- Front housing of a 50 mm strain wave drive, used in a robot's ankles, forearms and neck. It holds the output bearing and joins the gear to the bracket.
- Datum: drive axis; z = 0 on the bracket's face, with the drive toward -z.
- Bracket: eight M2.5 x 8 screws on a 43 mm circle, entering 5.7 mm. It presses on the bearing ring, which stands 2 mm out of the housing.
- Bearing: outer ring 36 x 8, z = -6 to 2, abutment 32 mm.
- Flexspline: a cup 35 mm across, from z = -8 rearward.
- Fixed gear ring: face at z = -13, with a 37.96 mm spigot that enters 1 mm. Eight M2.5 x 20 screws, also on 43 mm, run from this housing through the ring into the motor.
- Bore around the drive: 50.6 mm.
- Torque: 20 N·m at peak. Greased inside.
- 70 a year.

Everything here is coaxial, and the bearing bore must run true to the gear's spigot bore. A turned ring does that. I take 7075-T6 for its threads and thin walls, black anodised.

The ring is 50 mm across and 13 long. The 36 mm bore is 6 deep and ends on a lip with a 32 mm bore. The lip is 1.5 mm thick, because the flexspline's cup begins 0.5 mm behind it. Behind the lip the bore opens to 36.5 mm for the 35 mm cup, then to 38 for the spigot.

Two sets of eight screws share the 43 mm circle, 15° apart. The long ones have sunk heads, 2.7 deep, so that the bracket lies flat; 1.1 mm of wall remains on both sides of them. Eight M2.5 screws at 2.5 kN, with friction of 0.15, hold 8 × 2.5 × 0.15 × 21.5 = 64 N·m, three times the peak.

The model, in build123d:

```python
"""Small gear housing."""

import math
from dataclasses import dataclass, replace
from build123d import *

CLEAR = {2: 2.4, 2.5: 2.9, 3: 3.4, 4: 4.5, 5: 5.5, 6: 6.6, 8: 9}
SINK = {2: 4.2, 2.5: 4.8, 3: 6, 4: 7.5, 5: 9, 6: 11}
LEAD_IN = 0.4
DOWEL_D = 2.5
PILOT = 2  # an output bearing stands so far out of its housing and centres the drive


@dataclass(frozen=True)
class Driver:
    """A driver board on a drive's rear face: a disc with two flats, under a cap."""

    board: str
    cap: str
    d: float
    across: float
    span: tuple  # between its screws, along x and y
    height: float  # of the cap
    window: float  # for the plugs
    lead: tuple = ()  # where the phase leads come through the housing
    lift: float = 3  # from the rear face to the board
    ring: tuple = (8.05, 20, 1.7)  # the rotor's encoder magnet: bore, outside, thickness

    @property
    def reader(self):
        """The radius at which the ring is read."""
        return self.ring[1] / 2 + 0.5

    @property
    def screws(self):
        return list(dict.fromkeys((u * self.span[0] / 2, v * self.span[1] / 2) for v in (1, -1) for u in (1, -1)))


@dataclass(frozen=True)
class Drive:
    """A joint drive about z. Its housing's face is z = 0, and its output points to +z."""

    name: str
    driver: Driver
    d: float
    plate: float  # thickness of the bracket that holds it
    mount: tuple  # bolt circle, count, thread, screw length
    bearing: tuple
    flange: float
    output: tuple  # bolt circle, thread, screw length, grip
    gear: float = 0  # length of the gear housing
    spline: float = 0
    cup: float = 0
    boss: tuple = ()  # flexspline: diameter, bolt circle, count, thread, screw length, thickness
    stator: tuple = ()  # outside, bore, length
    rotor_bore: float = 0
    tie: float = 0  # length of the screws that close it
    tie_start: float = 0  # angle of the first of them
    dowels: tuple = ()  # angles of the dowels on the bolt circle, in both faces of the gear housing
    like: "Drive | None" = None  # the shorter drive whose motor it has

    @property
    def link(self):
        return self.plate + 1

    @property
    def out(self):
        return self.plate + 2.5

    @property
    def motor(self):
        return -self.gear - self.spline

    @property
    def back(self):
        return self.motor - self.stator[2] - 9


DRIVER = Driver("Driver board", "Drive cap", 46, 46, (34, 0), 13.2, 14, (12, 6.5))
LARGE_DRIVER = Driver("Large driver board", "Large drive cap", 68, 56, (58, 0), 17.4, 19, (22, 0))
SMALL = Drive("Small", DRIVER, 50, 5, (43, 8, 2.5, 8), (20, 36, 8), 30, (24, 3, 6, 2), 13, 5, 35, (23, 15.5, 8, 3, 8, 2.5), (38, 24, 13), 18, 20, 7.5)
LARGE = Drive("Large", LARGE_DRIVER, 80, 7, (70, 6, 4, 10), (35, 60, 10), 48, (38, 5, 10, 3.5), 29, 8, 52, (38, 26, 6, 5, 10, 2.5), (60, 38, 22), 28, 40)
HIP = replace(LARGE, name="Hip", mount=(87, 24, 3, 12), bearing=(50, 80, 13), output=(38, 5, 12, 3.5), gear=32, tie=35, like=LARGE)
HIP_FLOOR = -9
HERE = Location()
CUT = Mode.SUBTRACT


def polar(radius, angle):
    return radius * math.cos(math.radians(angle)), radius * math.sin(math.radians(angle))


def ring_of(circle, count, start=None):
    """Spots on a bolt circle; without a start angle they straddle the x axis."""
    first = 180 / count if start is None else start
    return [polar(circle / 2, first + k * 360 / count) for k in range(count)]


def outline(*corners):
    """A face through corners (u, v) or (u, v, radius)."""
    turn = sum(a[0] * b[1] - a[1] * b[0] for a, b in zip(corners, corners[1:] + corners[:1]))
    with BuildSketch() as sketch:
        Polygon(*[c[:2] for c in (corners if turn > 0 else corners[::-1])], align=None)
        for u, v, radius in (c for c in corners if len(c) > 2 and c[2]):
            fillet(sketch.vertices().sort_by_distance((u, v, 0))[0], radius)
    return sketch.sketch


def turned(*corners, mode=Mode.ADD, at=HERE):
    """Revolves corners (diameter, z) or (diameter, z, chamfer) about z."""
    with BuildSketch() as sketch:
        add(outline(*[(c[0] / 2, c[1]) for c in corners]))
        for d, z, size in (c for c in corners if len(c) > 2):
            chamfer(sketch.vertices().sort_by_distance((d / 2, z, 0))[0], size)
    revolve(Plane(at * Plane.XZ.location) * sketch.sketch, Axis.Z.located(at), mode=mode)


def holes(d, start, end, spots=((0, 0),), at=HERE, mode=CUT):
    with Locations(*[at * Pos(u, v, (start + end) / 2) for u, v in spots]):
        Cylinder(d / 2, abs(end - start), mode=mode)


def counterbores(size, start, head, end, spots, at=HERE):
    holes(CLEAR[size], start, head, spots, at)
    holes(SINK[size], head, end, spots, at)


def mount_spots(drive):
    return ring_of(*drive.mount[:2])


def tie_spots(drive):
    return ring_of(*(drive.like or drive).mount[:2], drive.tie_start)


def dowel_spots(drive):
    return [polar(drive.mount[0] / 2, angle) for angle in drive.dowels]


def tie_head(drive):
    base = drive.like or drive
    return (HIP_FLOOR - 0.5 if drive is HIP else drive.motor - base.motor) - base.mount[2] - 0.2


drive = SMALL

size, length = drive.mount[2:]
_, outer, width = drive.bearing
floor, pilot, rear, shoulder = PILOT - width, drive.stator[0], -drive.gear, outer - 4
room, lip = max(drive.cup + 1.5, shoulder), floor - drive.boss[5] + 1
with BuildPart() as part:
    turned((outer, 0, LEAD_IN), (drive.d, 0, 0.3), (drive.d, rear, 0.3), (pilot, rear, 0.3), (pilot, rear + 1.5), (room, rear + 1.5),
           *[(room, lip), (shoulder, lip)] * (room > shoulder), (shoulder, floor), (outer, floor))
    holes(size, 0, -length - 0.5, mount_spots(drive))
    counterbores(size, rear, tie_head(drive), 0, tie_spots(drive))
    for spot in dowel_spots(drive):
        holes(DOWEL_D, 0, -4, [spot])
        holes(DOWEL_D, rear, rear + 4, [spot])

result = part.part
```
